On a small steered robot this fixed shaft carries a free-running wheel; measured outward from the wheel's middle, a ball bearing of 15 x 32 x 9 lies from −29 to −20 mm and one of 10 x 26 x 8 from 23 to 31. Inboard it is fastened through an 8.2 mm hole in a 7 mm steel leg whose outer face is at −32, with a washer of 1.6 and an M8 lock nut 9.2 high, and outboard it carries 9.6 mm of M8 washers, from 38 on, and a nut 6.8 high. The tyre may push up with 400 N at the wheel's middle, the bearings must not be squeezed between shaft and wheel, and 400 are needed a year.

The load bends the shaft most where it meets the leg: 400 N × 32 mm = 12.8 N m. An M8 thread alone would see about 480 MPa there. So a shoulder 14 mm across is drawn against the leg, and from about 5 kN of preload the joint stays shut and the thread is spared the bending. I turn the shaft from 42CrMo4, which stands that preload.

Between the bearings it is 18 mm thick. Its two shoulders are 42.8 mm apart and the bearing seats in the wheel 43, so 0.2 mm of float remains and nothing squeezes the bearings. The same shoulders keep the wheel on. The journals are 0.01 mm under size, so that the inner rings slide on.

Both ends are M8, and the whole is 108 mm long. A 4 mm hexagon socket in the outboard end holds the shaft while the nuts are turned.

The part in build123d (millimetres):

```python
"""Front axle."""

from build123d import *

LEAD_IN = 0.4
FRONT_X = 143
INNER_BEARING, INNER_SEAT = (15, 32, 9, 20.4), 20  # 6002-2RS
OUTER_BEARING, OUTER_SEAT = (10, 26, 8, 15.1), 23  # 6000-2RS
JOURNAL_PLAY = 0.01
END_FLOAT = 0.2  # the wheel never clamps the bearings against the axle's shoulders
AXLE_D, AXLE_THREAD = 18, 8
STUB_IN, STUB_SHOULDER, STUB_OUT = 51, 38, 57
STUB_SOCKET, STUB_SOCKET_L = 4, 5  # a hexagon key holds the axle while its nuts are turned
KINGPIN_X = 100
KNUCKLE_LEG = (4, 11)


def section(points, plane=Plane.XZ):
    with BuildSketch(plane) as sketch:
        Polygon(*points, align=None)
    return sketch.sketch


STUB_SEAT = FRONT_X - KINGPIN_X - KNUCKLE_LEG[1]
INNER_R, OUTER_R = ((bearing[0] - JOURNAL_PLAY) / 2 for bearing in (INNER_BEARING, OUTER_BEARING))
OUTER_SHOULDER = OUTER_SEAT - END_FLOAT
STUB_INNER = [(AXLE_THREAD / 2 - 0.8, -STUB_IN), (AXLE_THREAD / 2, 0.8 - STUB_IN), (AXLE_THREAD / 2, -STUB_SEAT), (INNER_R - LEAD_IN, -STUB_SEAT), (INNER_R, LEAD_IN - STUB_SEAT), (INNER_R, -INNER_SEAT), (AXLE_D / 2, -INNER_SEAT)]
STUB_OUTER = [(AXLE_THREAD / 2 - 0.8, STUB_OUT), (AXLE_THREAD / 2, STUB_OUT - 0.8), (AXLE_THREAD / 2, STUB_SHOULDER), (OUTER_R - 0.2, STUB_SHOULDER), (OUTER_R, STUB_SHOULDER - 0.2), (OUTER_R, OUTER_SHOULDER),
              (7, OUTER_SHOULDER), (AXLE_D / 2, OUTER_SHOULDER - 2)]
STUB_PILOT, STUB_PILOT_L = STUB_SOCKET + 0.1, STUB_SOCKET_L + 2

with BuildPart() as axle:
    pilot = [(STUB_PILOT / 2, STUB_OUT), (STUB_PILOT / 2, STUB_OUT - STUB_PILOT_L), (0, STUB_OUT - STUB_PILOT_L - 0.3 * STUB_PILOT)]
    revolve(section([(0, -STUB_IN), *STUB_INNER, *reversed(STUB_OUTER), *pilot]), Axis.Z)
    with BuildSketch(Plane.XY.offset(STUB_OUT)):
        RegularPolygon(STUB_SOCKET / 2, 6, major_radius=False)
    extrude(amount=-STUB_SOCKET_L, mode=Mode.SUBTRACT)

result = axle.part
```
